- A stop that keeps two neighbouring quadcopter arms from swinging about their single screws.
- It stands upright between two horizontal plates, each 2 mm thick and 5 mm apart.
- Each plate has a slot for it, 10.2 x 2.06 mm, one straight above the other, with relieved corners.
- The arms' roots, 5 mm thick, bear side by side on one of its faces and meet at its middle.
- The plates must clamp the arms, never this part.
- It must not stick out of either plate: a battery pad lies below and boards above.
- A 50 N knock on a motor puts about 310 N on the face.
- 600 a year. It is fitted by hand, without tools.

The slots call for a flat key with a tab at each end, so it is routed from 2 mm phenolic laminate, standing on edge in use.

The body is 15 mm wide, which gives each arm root up to 7.5 mm of face to bear on. It is 4.8 mm high in a 5 mm gap, so the plates close on the arms and not on the key.

The tabs are 10 mm wide and the whole key is 8.6 mm high, against 9 mm over both plates. Its tabs are thus 1.9 mm long in 2 mm plates: with its shoulders resting on the lower plate, it ends 0.1 mm inside the lower outer surface and 0.3 mm inside the upper one. In the slots it has 0.03 mm at each face and 0.1 mm at each end: close where it works, free where it only has to go in. That holds for a key of 2 mm sharp. Stock laminate varies by 0.1 mm or more, and a key over 2.06 mm does not go in at all, so the sheet is picked or sanded to 1.93 to 2.03 mm before it is routed. That leaves the key 0.03 to 0.13 mm of play in all across its faces. The model below draws it 2 mm thick and notes the limits.

The knock shears two sections of 10 x 2 mm: 310 / 40 = 8 MPa.

Reliefs of 0.6 mm radius where tab meets shoulder, cut with a 1 mm cutter, keep a leftover corner radius from riding on the slot's edge.

CAD program (build123d, mm):

```python
"""Arm lock. A key that stands in both plates; two arm roots bear on its face. Drawn lying flat: y is upright in use."""

from math import sqrt
from build123d import *

PLATE_T, ARM_T = 2, 5
LOCK_W, LOCK_TAB, LOCK_PLAY, DOGBONE_R = 15, 10, 0.1, 0.6
MID_Z = PLATE_T + ARM_T
MID_TOP = MID_Z + PLATE_T

waist, back = ARM_T - 2 * LOCK_PLAY, DOGBONE_R * sqrt(2)
with BuildPart() as lock:
    with BuildSketch():
        RectangleRounded(LOCK_W, waist, 0.5)
        RectangleRounded(LOCK_TAB, MID_TOP - 4 * LOCK_PLAY, 0.5)
        with GridLocations(LOCK_TAB + back - 0.1, waist + back - 0.1, 2, 2):
            Circle(DOGBONE_R, mode=Mode.SUBTRACT)
    extrude(amount=PLATE_T)  # sheet picked or sanded to 1.93 to 2.03 before routing, for the 2.06 slots

result = lock.part
```
